- Insulates one side of a stator tooth from its coil, and that coil from the next one, which belongs to another phase.
- Datum: motor axis, tooth along x.
- Tooth: 14 mm wide; its tip widens at 45° from x = 54.5 to 20 mm at x = 51.5. The slot floor is flat at x = 72, with R1 corners. The slot's middle lies 15° from the tooth.
- Stack: 54 mm long. An end insulator with a plinth 2.5 mm high sits on each end.
- The coil is wound onto the liner under tension, then potted in epoxy.
- 200 V supply; at least 2.5 mm of creepage from wire to iron at the ends.
- Winding up to about 120 °C; its heat leaves through this piece.
- 480,000 a year.

Heat has to cross the liner, so it should be thin, and at 480,000 a year it should be a flat blank. I take PET film faced with aramid paper for class F, 0.25 mm thick in all, cut on a steel-rule die and folded hot.

Three folds make the section. The film runs down the tip's bevel, along the tooth and across the slot floor, then back along the slot's middle to a radius of 53 mm. That last flap stays open while the coil is wound and is closed afterwards. The neighbouring tooth has its own flap, so two films, 0.5 mm in all, lie between the phases.

The liner is 59 mm long and stands 2.5 mm past each end of the stack, beside the insulators' plinths. With the film's own thickness, the path from wire to iron is 2.75 mm.

The model, in FreeCAD:

```python
"""Slot liner. Film round the coil's side on +y. Its flap is closed after winding, so that two films lie between the phases."""

import FreeCAD as App
import Part
from FreeCAD import Vector
from math import cos, radians, sin, sqrt, tan

TEETH, SHEET_T, SHEETS = 12, 0.5, 108
STACK_L = SHEETS * SHEET_T
BORE_R = 51.5
YOKE_X = 72
TOOTH_W = 14
TIP_W = 20
SLOT_R = 1
FILM_T, CUFF, FLAP_R = 0.25, 2.5, 53  # the cuff stands out past the stack, for 2.75 of creepage


def lean(depth, angle):
    return depth * tan(radians(angle))


def polar(r, angle):
    return r * cos(radians(angle)), r * sin(radians(angle))


def profile(points):
    """A closed outline; a third number rounds that corner."""
    corners = [Vector(p[0], p[1], 0) for p in points]
    arcs = []  # start, middle and end of each corner
    for i, p in enumerate(points):
        corner = corners[i]
        if len(p) == 2:
            arcs.append((corner, None, corner))
            continue
        radius = p[2]
        back = (corners[i - 1] - corner).normalize()
        ahead = (corners[(i + 1) % len(corners)] - corner).normalize()
        half = back.getAngle(ahead) / 2
        length = radius / tan(half)
        middle = corner + (back + ahead).normalize() * (radius / sin(half) - radius)
        arcs.append((corner + back * length, middle, corner + ahead * length))

    edges = []
    for i, (start, middle, end) in enumerate(arcs):
        edges.append(Part.LineSegment(arcs[i - 1][2], start).toShape())
        if middle is not None:
            edges.append(Part.Arc(start, middle, end).toShape())
    return Part.Face(Part.Wire(edges))


TIP_X = sqrt(BORE_R ** 2 - (TIP_W / 2) ** 2) + 1
NECK_X = TIP_X + (TIP_W - TOOTH_W) / 2
HALF_PITCH = 180 / TEETH


def liner_corners(inset=0):
    """The slot liner's back, or with FILM_T its face: down the tip's bevel, along tooth and yoke, and back along the middle of the slot."""
    y, x, radius, (c, s) = TOOTH_W / 2 + inset, YOKE_X - inset, SLOT_R - inset, polar(1, HALF_PITCH)
    return [(TIP_X + inset / sqrt(2), TIP_W / 2 + inset / sqrt(2)), (NECK_X + lean(inset, 22.5), y, radius), (x, y, radius), (x, (x * s - inset) / c, radius), (FLAP_R * c + inset * s, FLAP_R * s - inset * c)]


def liner_section():
    return profile(liner_corners() + liner_corners(FILM_T)[::-1])


liner = liner_section().translated(Vector(0, 0, -CUFF)).extrude(Vector(0, 0, STACK_L + 2 * CUFF))

result = liner
Part.show(result)
```
